A stepper motor's shaft carries the rotor and drives the customer's pulley. From its output end, the first 24 mm stand free at 5 mm (0 to −0.012), with a flat 15 mm long and 4.5 mm across. Two bearings, 5 mm bore and 5 mm wide, begin at 26 and 64 mm, each held off a shoulder by a 2.4 mm sleeve on its rotor side. Two pressed rotor halves with 5.95 mm bores fill 33.5 to 46 and 49 to 61.5 mm; between them sits a ring magnet of 7.1 mm bore, magnetised along the axis, whose field must not be shorted. Behind 69 mm, a sensor-magnet holder with a 5 mm bore offers 5 mm of depth. The loads are 28 N sideways at 4 mm, 10 N endwise and 0.48 N·m; the rotor is ground on the shaft to 0.005 mm run-out, and 20,000 shafts are made a year.

The ring magnet decides the material: 303 stainless steel is practically non-magnetic, so it does not bridge the two rotor halves. It also turns well from bar.

A 7 mm collar, 3 mm long, fills the magnet's bore and gives each half a stop. The halves go on from opposite ends over knurled 6 mm seats, 0.05 mm larger than their bores. Each seat has a lead-in and, at the collar, an undercut. The seats are 12.6 mm long, so the sleeves rest on the shaft's shoulders and not on the rotor.

Diameters rise from each end towards the rotor: 4.994 mm outside, 5.004 mm under the front bearing. Nothing is pressed over another part's seat. The rear tail is 4.97 mm, which leaves room for adhesive.

Side load bends the shaft most at the front bearing: 28 N × 24.5 mm gives 56 MPa. Torque adds 20 MPa of shear. Centres with a 60° cone in both ends carry the shaft for grinding journals and rotor.

The part in OpenSCAD (millimetres):

```openscad
// Shaft. z = 0 is the output end; the flat faces +x. Each rotor half is pressed from its own end onto the collar; the shoulders fix the bearings' span.

$fn = 96;
eps = 0.01;

FRONT_L = 8;
SHAFT_D = 4.994;  // 5, 0 to -0.012
SHAFT_OUT = 24;
JOURNAL_D = 5.004;  // the journals are 5 k5
TAIL_D = 4.97;
TAIL_L = 4.5;
RAMP = 0.3;
ROTOR_SEAT_D = 6;  // two knurled seats, each a little longer than its rotor half
COLLAR_D = 7;
SEAT_SPARE = 0.1;
SEAT_LEAD = 0.12;
SEAT_LEAD_L = 0.45;
UNDERCUT_D = 5.6;
UNDERCUT_W = 0.9;
CENTRE_D = 1.6;
CENTRE_ANGLE = 60;
FLAT_L = 15;
FLAT_ACROSS = 4.5;
LEAD_IN = 0.3;
SHEET_T = 0.5;
STATOR_SHEETS = 62;  // the die gauges the strip and adds or drops a sheet: the stack is 31 +0.4 -0.1
STACK_L = SHEET_T * STATOR_SHEETS;
HALF_SHEETS = 25;
RING_T = 3;
BEARING_W = 5;
SPACER_L = 2.4;
STACK_X = FRONT_L;
HALF_L = HALF_SHEETS * SHEET_T;
ROTOR_X = STACK_X + (STACK_L - 2 * HALF_L - RING_T) / 2;
ROTOR_END = ROTOR_X + 2 * HALF_L + RING_T;
COLLAR_X = ROTOR_X + HALF_L;
FRONT_SHOULDER = ROTOR_X - SEAT_SPARE;
REAR_SHOULDER = ROTOR_END + SEAT_SPARE;
FRONT_BEARING_X = FRONT_SHOULDER - SPACER_L - BEARING_W;
REAR_BEARING_X = REAR_SHOULDER + SPACER_L;
CARRIER_X = REAR_BEARING_X + BEARING_W;
SHAFT_L = SHAFT_OUT + CARRIER_X + TAIL_L;
CENTRE_L = CENTRE_D / 2 / tan(CENTRE_ANGLE / 2);

function reversed(points) = [for (i = [len(points) - 1 : -1 : 0]) points[i]];

// (radius, z) from a bearing's shoulder to the collar: lead-in, knurled seat and undercut.
function rotor_seat(shoulder, collar) =
    let (way = sign(collar - shoulder), seat = ROTOR_SEAT_D / 2)
    [for (p = [
        [seat - SEAT_LEAD, shoulder],
        [seat, shoulder + way * SEAT_LEAD_L],
        [seat, collar - way * UNDERCUT_W],
        [UNDERCUT_D / 2, collar - way * UNDERCUT_W],
        [UNDERCUT_D / 2, collar],
        [COLLAR_D / 2, collar]
    ]) [p[0], p[1] + SHAFT_OUT]];

// (radius, z) from the output end, of the two ground ends. Each steps up toward the rotor, so that nothing is pressed over another's seat.
front = [
    [CENTRE_D / 2, 0],
    [SHAFT_D / 2 - LEAD_IN, 0],
    [SHAFT_D / 2, LEAD_IN],
    [SHAFT_D / 2, SHAFT_OUT + FRONT_BEARING_X - 2 * RAMP],
    [JOURNAL_D / 2, SHAFT_OUT + FRONT_BEARING_X - RAMP],
    [JOURNAL_D / 2, SHAFT_OUT + FRONT_SHOULDER]
];
rear = [
    [JOURNAL_D / 2, SHAFT_OUT + REAR_SHOULDER],
    [JOURNAL_D / 2, SHAFT_OUT + CARRIER_X],
    [TAIL_D / 2, SHAFT_OUT + CARRIER_X + RAMP],
    [TAIL_D / 2, SHAFT_L - LEAD_IN],
    [TAIL_D / 2 - LEAD_IN, SHAFT_L],
    [CENTRE_D / 2, SHAFT_L]
];
seats = concat(
    rotor_seat(FRONT_SHOULDER, COLLAR_X),
    reversed(rotor_seat(REAR_SHOULDER, COLLAR_X + RING_T))
);

module shaft() {
    difference() {
        rotate_extrude()
            polygon(concat([[0, CENTRE_L]], front, seats, rear, [[0, SHAFT_L - CENTRE_L]]));
        translate([FLAT_ACROSS - SHAFT_D / 2, -SHAFT_D / 2, -eps])
            cube([SHAFT_D, SHAFT_D, FLAT_L + eps]);
    }
}

shaft();
```
